- Grips parts in a light electric gripper. Both fingers are the same, facing each other: 1,600 a year.
- Datum: x = 0 at the jaw's outer end, running inward; y = 0 at the gripper's mid-plane; z = 0 at the guide's top face.
- Sits on a steel slider along y +9.25: neck 4.74 wide, top at z 2.33. M2.5 threads at x 3 and 13, 6 deep; a 2 mm dowel at x 6.1 stands up 2.5. A stop pin's head lies 0.3 below the neck's top at x 9.4.
- The jaw moves 17.5. Closed, the gripper's centre is at x 9.5, and there the grip faces must meet on y = 0. Nothing else may touch the opposite finger.
- Reach at least 30 above the guide.
- Loads at z 26.5: 50 N along x, 76 N along y, or 150 N along z.
- Indoors; light, for a small arm.

The grip lies on the mid-plane but the slider runs 9.25 mm beside it, so the finger is a central blade with a foot at its side. 7075 is light and strong; I mill it from bar, tumble and anodise it.

The foot is 7 mm wide and the blade 10.5 mm, which lets each foot pass the other blade with 0.5 mm to spare. The blade is 8.5 mm thick at the root and 5 mm at the tip. A 4.5 mm crank carries the grip face 1 mm further in than the root, so the tips meet first.

A hollow under the grip face leaves 5.1 mm at the crank. There 50 N gives about 10 MPa.

A groove 1.5 mm deep straddles the neck and, with the dowel, fixes the position. The 76 N load tips the foot over half the neck's width: 76 x 24.2 / 2.37 = 776 N, shared by two M2.5 screws.

The model, in CadQuery:

```python
"""Finger. X runs inward from the outer face; the blade is centred on Y = 0 and the foot lies at +Y.

Z = 0 is the foot's underside, 0.83 above the guide's top face.
"""

import math
import cadquery as cq

PIN_D = 2
PIN_SLIP = 0.02
PIN_LEAD, REAM_STOCK, REAM_SHORT = 0.2, 0.1, 0.5  # a reamer leaves a step; the dowel ends 0.5 short of it
DOWEL_HOLE = 3
SLOT_Y = 9.25
SLOT_NECK = 4.8
GUIDE_PLAY = 0.06  # of the slider's neck in the guide's slot, before the guide is anodised
DOWEL_X = 6.1
BLADE_W, FINGER_H = 10.5, 32.7
ROOT_T, TIP_T, CRANK = 8.5, 5, 4.5
KNEE_Z, CRANK_ANGLE, KNEE_R = 13, 33, 5
COVE_X, COVE_Z, COVE_R = 6.8, 12.7, 4.5  # the hollow under the grip face: its deepest point and its radius
TIP_R, BLADE_CHAMFER = 2.2, 0.3
FOOT_L, FOOT_W, FOOT_H = 16, 7, 6.5
FOOT_GROOVE, FOOT_PLAY = 1.5, 0.05
FINGER_SCREW_PITCH = 10
FINGER_HOLE = 2.7
SLIDER_NECK = SLOT_NECK - GUIDE_PLAY
FINGER_SCREWS = [(FOOT_L + side * FINGER_SCREW_PITCH) / 2 for side in (-1, 1)]  # from the jaw's outer end


def reamed_hole(d, depth, origin):
    """A blind dowel hole with a lead-in, over its flat pilot hole; it runs upward from origin."""
    pilot = PIN_D / 2 - REAM_STOCK
    return (
        cq.Workplane("XZ", origin=origin)
        .polyline([
            (0, 0), (d / 2 + PIN_LEAD, 0), (d / 2, PIN_LEAD), (d / 2, depth),
            (pilot, depth), (pilot, depth + REAM_SHORT), (0, depth + REAM_SHORT),
        ])
        .close()
        .revolve(360, (0, 0), (0, 1))
    )


def finger_blade():
    """The cranked blade, drawn from the side: X inward from its outer face, Z upward."""
    slant, grip = math.radians(CRANK_ANGLE), CRANK + TIP_T
    cove_top = (COVE_X + COVE_R * (1 - math.cos(slant)), COVE_Z + COVE_R * math.sin(slant))
    cove_foot = (ROOT_T, COVE_Z - math.sqrt(COVE_R ** 2 - (COVE_X + COVE_R - ROOT_T) ** 2))
    knees = [(grip, cove_top[1] + (grip - cove_top[0]) / math.tan(slant)), (CRANK, KNEE_Z + CRANK / math.tan(slant)), (0, KNEE_Z)]
    blade = (
        cq.Workplane("XZ")
        .polyline([cove_top, knees[0], (grip, FINGER_H), (CRANK, FINGER_H), knees[1], knees[2], (0, 0), (ROOT_T, 0), cove_foot])
        .threePointArc((COVE_X, COVE_Z), cove_top)
        .close()
        .extrude(BLADE_W / 2, both=True)
    )
    knee_edges = [blade.edges(cq.selectors.NearestToPointSelector((x, 0, z))).val() for x, z in knees]
    return (
        blade.newObject(knee_edges).fillet(KNEE_R)
        .edges("|X and >Z").fillet(TIP_R)
        .edges("|Y and >Z").chamfer(BLADE_CHAMFER)  # runs on round the tip and down both sides
    )


def finger_foot():
    """The foot, and the web from it to the blade."""
    near, far = SLOT_Y - FOOT_W / 2, SLOT_Y + FOOT_W / 2
    return (
        cq.Workplane("XY")
        .polyline([(0, 0), (ROOT_T, 0), (ROOT_T, near), (FOOT_L, near), (FOOT_L, far), (0, far)])
        .close()
        .extrude(FOOT_H)
        .edges("(>Y and (not <Z)) or (|Y and >Z and (<X or >X))")
        .chamfer(BLADE_CHAMFER)
    )


groove = (
    cq.Workplane("XY", origin=(FOOT_L / 2, SLOT_Y, 0))
    .box(FOOT_L, SLIDER_NECK + FOOT_PLAY, FOOT_GROOVE, centered=(True, True, False))
)
screw_holes = (
    cq.Workplane("XY")
    .pushPoints([(x, SLOT_Y) for x in FINGER_SCREWS])
    .circle(FINGER_HOLE / 2)
    .extrude(FOOT_H)
)
dowel = reamed_hole(PIN_D + PIN_SLIP, DOWEL_HOLE, (DOWEL_X, SLOT_Y, FOOT_GROOVE))

result = (
    finger_blade()
    .union(finger_foot())
    .cut(groove)  # sits on the slider's neck
    .cut(screw_holes)
    .cut(dowel)
)
```
